- The moving rod of a press cylinder; passes the force from the nut's carrier to a yoke at the tool end.
- Datum: rear face, z = 0. The yoke's seat is at z 320.5.
- Carrier: 50 mm bore, 4 mm deep, with a 30.5 mm hole behind it. Yoke: 50 mm bore, 3 mm deep. Both bring six M5 screws on a 40 mm circle, reaching up to 9.5 mm in, and a 4 mm dowel hole on the same circle, midway between two screws. The two must stay in line about the axis.
- Inside: a 27 mm screw reaches to z 226. A 29.8 mm bronze ring on its tip slides in the bore.
- Outside: a PTFE-lined bush for 50 f7 and a wiper. The first 37 mm never enter the bush.
- Air inside must escape as the ram moves.
- 30 kN push or pull, 24 N m, 200 mm stroke, oil mist.
- 200 a year.

The screw has to disappear into the ram, so it is a tube: 50 mm outside with a 30 mm bore, 1.5 mm clear of the screw. The 10 mm wall has about 1,250 mm² and carries 30 kN at 24 MPa.

It is really the ends that set the wall. M5 threads on the 40 mm circle sit in its middle, with 2.5 mm of metal on either side. The end face pushes on about 940 mm², or 32 MPa. A dowel at each end, drilled in the same jig as the threads, keeps carrier and yoke in line. At 24 N m it sees 1.2 kN, 95 MPa in shear.

A 4 mm vent at z 22 lets the air out and never reaches the bush.

Hollow 42CrMo4 bar saves most of the boring. It is turned, induction-hardened and ground outside and inside, because both surfaces are slideways. The outside is ground to 49.92 mm, and hard chrome brings it to 50 f7.

CAD program (FreeCAD, mm):

```python
"""Ram."""

import math
import FreeCAD as App
import Part
from FreeCAD import Vector

UP = Vector(0, 0, 1)
DOWN = Vector(0, 0, -1)
FRONT = Vector(0, -1, 0)


def circle(d, *angles):
    """Places on a bolt circle."""
    return [(d / 2 * math.cos(math.radians(a)), d / 2 * math.sin(math.radians(a))) for a in angles]


def level(spots, z):
    return [Vector(x, y, z) for x, y in spots]


PITCH = {3: 0.5, 4: 0.7, 5: 0.8, 6: 1.0, 8: 1.25, 12: 1.75}
TAP_DRILL = {4: 3.3, 5: 4.2, 6: 5.0, 8: 6.8, 12: 10.2}
HEAD_ROOM = {4: 4.5, 5: 5.5, 6: 6.5, 8: 8.5}  # counterbore depth
DRILL_POINT = 140
RUN_OUT = 3  # pitches of drilled hole under a blind thread
DOWEL_ROOM = 1.5  # drilled hole under a reamed one
LEAD = 0.5  # lead-in chamfer of bores, spigots and dowel holes
CLAMP_GAP = 0.5  # under a cover, so that its spigot clamps before its face seats
TIGHT = 0.02  # off the reamed hole that holds a dowel
REAR_OVERTRAVEL = 1.5
BOX_H = 47
COVER_T = 6
PLATE_T = 10
PLATE_Z = COVER_T + BOX_H
DECK_Z = PLATE_Z + PLATE_T
HOUSING_H = 45
HOUSING_FLOOR = 8
BEARING_W = 15
BEARINGS = 4
COVER_SPIGOT_H = 2.5
BEARING_COVER_T = 11
BUFFER_T = 6
BUFFER_SUNK = 2
BUFFER_GIVE = BUFFER_T / 4  # then steel meets steel: the carrier the nose, or the yoke the nose
BEARING_Z = DECK_Z + HOUSING_FLOOR
COLLAR_Z = BEARING_Z + BEARINGS * BEARING_W
BEARING_COVER_Z = COLLAR_Z + COVER_SPIGOT_H
REAR_BUFFER_Z = BEARING_COVER_Z + BEARING_COVER_T - BUFFER_SUNK
BARREL_L, BARREL_Z = 360, DECK_Z + HOUSING_H
DOWEL_DEPTH = 7
FLANGE_Z = BARREL_Z + BARREL_L
NOSE_H = 101
NUT_L = 79
NUT_CAP_T = 10
NUT_CAP_SPIGOT_H = 2.5
VENT_D = 4
RAM_VENT_Z = 22
NUT_POCKET = NUT_L + NUT_CAP_SPIGOT_H - CLAMP_GAP
RAM_D, RAM_PLAY, RAM_BORE = 50, 0.08, 30  # chrome brings the ram to 50 f7
RAM_CIRCLE = 40
RAM_THREAD = 11
YOKE_PILOT = 3
RAM_SCREWS, RAM_DOWEL = circle(RAM_CIRCLE, *range(30, 360, 60)), circle(RAM_CIRCLE, 0)
CARRIER_WALL = 7.5
CARRIER_WALL_Z = NUT_POCKET + HEAD_ROOM[5]
RAM_SEAT = CARRIER_WALL_Z + CARRIER_WALL
NUT_CAP_Z = REAR_BUFFER_Z + BUFFER_T + REAR_OVERTRAVEL + NUT_CAP_T
CARRIER_Z = NUT_CAP_Z + CLAMP_GAP
RAM_Z = CARRIER_Z + RAM_SEAT
YOKE_Z = FLANGE_Z + NOSE_H + REAR_OVERTRAVEL + BUFFER_GIVE
RAM_L = YOKE_Z + YOKE_PILOT - RAM_Z


def point(d):
    return d / 2 / math.tan(math.radians(DRILL_POINT / 2))


def drilled(spots, way, d, depth):
    return [Part.makeCylinder(d / 2, depth, spot, way) for spot in spots]


def pointed(spots, way, d, depth):
    """Drilled holes with the cone of the drill point below depth."""
    tips = [Part.makeCone(d / 2, 0, point(d), spot + way * depth, way) for spot in spots]
    return drilled(spots, way, d, depth) + tips


def reamed(spots, way, d, depth, lead=LEAD):
    """A blind dowel hole."""
    core, deep = round(d - 0.2, 1), depth + DOWEL_ROOM
    leads = [Part.makeCone(d / 2 + lead, d / 2, lead, spot, way) for spot in spots]
    return leads + drilled(spots, way, d, depth) + pointed(spots, way, core, deep)


def tapped(spots, way, size, depth):
    """A blind thread."""
    core, deep = TAP_DRILL[size], depth + RUN_OUT * PITCH[size]
    return drilled(spots, way, size, depth) + pointed(spots, way, core, deep)


RAM_ENDS, RAM_VENT = ((0, UP), (RAM_L, DOWN)), [Vector(0, RAM_D / 2, RAM_VENT_Z)]

ram = Part.makeCylinder((RAM_D - RAM_PLAY) / 2, RAM_L)
ram = ram.cut(Part.makeCylinder(RAM_BORE / 2, RAM_L))
ram = ram.makeChamfer(LEAD, [e for e in ram.Edges if isinstance(e.Curve, Part.Circle)])

holes = []
for z, way in RAM_ENDS:
    holes += tapped(level(RAM_SCREWS, z), way, 5, RAM_THREAD)
    holes += reamed(level(RAM_DOWEL, z), way, 4 - TIGHT, DOWEL_DEPTH)
holes += drilled(RAM_VENT, FRONT, VENT_D, RAM_D / 2)

result = ram.cut(holes).removeSplitter()
Part.show(result)
```
